A passing elbow must not switch off a server. Design the guard for a two-pole breaker's toggle on the front of a power box; five a box, 10,000 a year.

Datum: midway between the breaker's two bosses, on the front's face; x right, z up. The bosses are 15.8 mm across, at x ±9.525, and stand 1 mm proud. M3 screws enter the breaker through the front at x ±9.525, z +15 and z -27.2. The handle is 25 mm wide overall, sweeps z ±12.8 and reaches 18.7 mm out at mid-throw.

A fingertip must still get above and below the handle. Breakers stand as close as 41 mm apart, beside one a cord bushing begins at x -19, and nothing may reach 40 mm out. The technician also pulls the whole box off its connector by one guard, at about 60 N. The guard must be earthed through the front.

The guard has to be deeper than the handle at its furthest point, so its walls stand 21 mm out, 2.3 mm beyond the tip. At 37.5 mm wide it fits the 41 mm pitch and clears the bushing by 1 mm.

It is one strip of 1.2 mm galvanised steel, folded into top, right and bottom walls. With the left side open there is no seam to join. At 10,000 a year a progressive die pays. Powder coat follows, with the feet masked so that bare zinc bonds to the front.

Both feet point down, because the screws lie unevenly. The upper foot lies inside the guard, at z 11 to 21.5, clear of the bosses; the lower one hangs below the bottom wall. The breaker's own four screws clamp them and carry the 60 N pull.

Scoops 20 mm wide and 14 mm deep in the top and bottom walls let a fingertip over and under the handle.

The part in CadQuery (millimetres):

```python
"""Handle guard."""

import cadquery as cq

T = 1.2
R = 2 * T  # every bend in steel has an inside radius of one thickness
M3_LOOSE = 3.8
CORNER_R = 2  # on corners that a hand meets
H = 85
POLE, FIX_PITCH, FIX_UP = 19.05, 42.2, 15
POLES = (-POLE / 2, POLE / 2)
FIXINGS = [(x, z) for z in (FIX_UP, FIX_UP - FIX_PITCH) for x in POLES]
GUARD_LEFT, GUARD_RIGHT, GUARD_TOP, GUARD_BOTTOM, GUARD_D = -18, 19.5, 21.5, -20.5, 21
FOOT_L, FOOT_R, FOOT_RIGHT = 10.5, 1, 16
SCOOP_W, SCOOP_D, SCOOP_R = 20, 14, 8  # lets a fingertip under and over the handle

width, height = GUARD_RIGHT - GUARD_LEFT, GUARD_TOP - GUARD_BOTTOM
inside = (
    cq.Workplane("XZ", origin=(GUARD_LEFT, -R, GUARD_BOTTOM))
    .rect(width - T, height - T, centered=False)
    .extrude(GUARD_D - R)
    .edges("|Y and >X")
    .fillet(R - T)
)
guard = (  # three walls
    cq.Workplane("XZ", origin=(GUARD_LEFT, -R, GUARD_BOTTOM - T))
    .rect(width, height + T, centered=False)
    .extrude(GUARD_D - R)
    .edges("|Y and >X")
    .fillet(R)
    .cut(inside)
)

for z in (GUARD_TOP, GUARD_BOTTOM):  # both feet point down
    foot = (
        cq.Workplane("YZ", origin=(GUARD_LEFT, 0, z))
        .polyline([(-GUARD_D, 0), (0, 0), (0, -FOOT_L), (-T, -FOOT_L), (-T, -T), (-GUARD_D, -T)])
        .close()
        .extrude(FOOT_RIGHT - GUARD_LEFT)
        .edges(cq.selectors.NearestToPointSelector(((GUARD_LEFT + FOOT_RIGHT) / 2, -T, z - T)))
        .fillet(R - T)
        .edges("|X and >Y and >Z")
        .fillet(R)
        .edges("|Y and <Z")
        .fillet(FOOT_R)
    )
    guard = guard.union(foot)

scoop = (
    cq.Workplane("XY")
    .center(0, -GUARD_D)
    .rect(SCOOP_W, 2 * SCOOP_D)
    .extrude(H, both=True)
    .edges("|Z")
    .fillet(SCOOP_R)
)
guard = (
    guard.cut(scoop)
    .edges("|Z and <Y")
    .filter(lambda e: e.Center().x < SCOOP_W / 2 + T)
    .fillet(CORNER_R)
)

holes = cq.Workplane("XZ").pushPoints(FIXINGS).circle(M3_LOOSE / 2).extrude(T)
result = guard.cut(holes)
```
